Pipetting probes are rinsed into a small trough that stands on two posts above a robot's deck. The posts need a base that users can take off the deck without tools.

From the middle of the base:
- The posts are 10 mm thick and 146 mm long, at ±38 mm along its length, with M4 threads in their lower ends.
- The deck is flat, with M4 threads at ±16 mm on the same line. The thumbscrews have heads 16 mm wide.
- Stands on either side leave a gap 70 mm wide.
- A knock of 10 N may come from the side, 205 mm above the deck.
- Spilt water, and wiping with 70% ethanol.
- Yearly need: 200.

A flat plate is enough, cut by laser from 4 mm aluminium 6061-T6 and black anodised against water and ethanol. It measures 32 x 96 mm with 5 mm corners, well inside the 70 mm gap.

The posts are held from below by M4 screws. Their holes are countersunk, since the plate must lie flat on the deck; the cones take 2.3 of the 4 mm. The thumbscrews pass through plain 4.5 mm holes. Between a thumbscrew's head and the nearest post there is 22 - 8 - 5 = 9 mm.

The width decides how it stands. A knock of 10 N at 205 mm tips it over an edge 16 mm from the screws, so they must hold 10 x 205 / 16 = 128 N together. Tightened by hand to about 200 N·mm, each M4 screw clamps with some 250 N, so the plate stays down.

The model, in CadQuery:

```python
"""Wash foot."""

import cadquery as cq

CLEAR = {2: 2.4, 2.5: 2.9, 3: 3.4, 4: 4.5, 5: 5.5, 6: 6.6}
FOOT_T = 4
WASH_L = 40
WASH_W = 96
WASH_POSTS = [(0, -38), (0, 38)]
WASH_THUMBS = [(0, -16), (0, 16)]

foot = (
    cq.Workplane("XY")
    .box(WASH_L - 8, WASH_W, FOOT_T, centered=(True, True, False))
    .edges("|Z")
    .fillet(5)
    .faces("<Z")
    .workplane(origin=(0, 0, 0))
    .pushPoints(WASH_POSTS)
    .cskHole(CLEAR[4], 2.24 * 4 + 0.1, 90)  # for ISO 10642
    .faces("<Z")
    .workplane(origin=(0, 0, 0))
    .pushPoints(WASH_THUMBS)
    .hole(CLEAR[4])
)

result = foot
```
